Water can creep up past the caster's stem into the electronics of a robotic mower; this cover keeps it out. Take the floor of the housing as z 0 and the stem's axis as centre. A plastic tower rises from the floor to z 29, about 24 mm across at its rounded root and 16.4 at the top. The stem, 8 mm thick, turns in it and reaches z 52.5, with a 14 mm clip at z 41.

A magnet in the stem's tip is read from above by a sensor under a circuit board at z 57; keep 1.5 mm free below the board. Two bosses for 2.9 mm thread-forming screws, 22 mm to the left and right, end at z 11, and ribs 10 mm high run past them and 22 mm behind. 30,000 a year, static load only.

The height is nearly settled before I start: the stem ends at 52.5 and the sensor needs the space above 55.5. I put the roof between 53.5 and 55, so it is 1.5 mm thick, with 1 mm over the stem. The magnet can be read through any material that isn't magnetic itself. Moulded PP-GF30 is one, stays stiff and takes up hardly any water.

The body is a tapered cup that clears the tower and the clip and leaves its mould easily. Its wall grows from about 2 mm near the roof to 4 at the ears, which could show a sink mark, harmless here.

At the foot a recess leaves 1.6 mm of height for a 24 × 2 O-ring, which is squeezed by a fifth against the floor. It lies just outside the tower's rounded root. Two ears, 2.5 thick, sit on the bosses at z 11, clear of the ribs by 1 mm. The bosses stop the cap 0.1 mm above the floor, so the squeeze is always the same.

The part in CadQuery (millimetres):

```python
"""Swivel cap, about the stem's axis: x forward, y left, z up. The housing's floor, z 0 in the brief, lies at z = 87 here."""

import cadquery as cq

WALL = 2.5
SMALL = 2.9  # thread-forming screws
CLEAR = {SMALL: 3.3}
DECK_Z = 84
TUB_WALL = 3
FLOOR = DECK_Z + TUB_WALL
SWIVEL_CAP_Z, SWIVEL_CAP_TOP, SWIVEL_CAP_SCREW_Y, SWIVEL_SEAL_D = 98, 142, 22, 24

floor, ear, seal = FLOOR, SWIVEL_CAP_Z, SWIVEL_SEAL_D / 2

profile = (
    cq.Sketch()
    .polygon([
        (0, SWIVEL_CAP_TOP), (11.6, SWIVEL_CAP_TOP), (seal + 3.8, ear + WALL), (seal + 3.8, ear),
        (seal + 3.6, floor + 0.1), (seal + 2.3, floor + 0.1), (seal + 2.3, floor + 1.6),
        (seal + 0.4, floor + 1.6), (9.4, SWIVEL_CAP_TOP - 1.5), (0, SWIVEL_CAP_TOP - 1.5),
        (0, SWIVEL_CAP_TOP),
    ])
    .vertices(cq.selectors.NearestToPointSelector((11.6, SWIVEL_CAP_TOP, 0)))
    .fillet(3)
    .reset()
    .vertices(cq.selectors.NearestToPointSelector((9.4, SWIVEL_CAP_TOP - 1.5, 0)))
    .fillet(1)
    .reset()
)
cap = cq.Workplane("XZ").placeSketch(profile).revolve(360, (0, 0, 0), (0, 1, 0))

lug = (
    cq.Workplane("XY", origin=(0, 0, ear))
    .polyline([
        (-5, SWIVEL_CAP_SCREW_Y + 4.5), (-6, SWIVEL_CAP_SCREW_Y - 8.5),
        (6, SWIVEL_CAP_SCREW_Y - 8.5), (5, SWIVEL_CAP_SCREW_Y + 4.5),
    ])
    .close()
    .extrude(WALL)
    .edges("|Z and >Y")
    .fillet(4)
)
screws = (
    cq.Workplane("XY", origin=(0, 0, ear - 1))
    .pushPoints([(0, SWIVEL_CAP_SCREW_Y), (0, -SWIVEL_CAP_SCREW_Y)])
    .circle(CLEAR[SMALL] / 2)
    .extrude(5)
)

result = cap.union(lug).union(lug.mirror("XZ")).cut(screws)
```
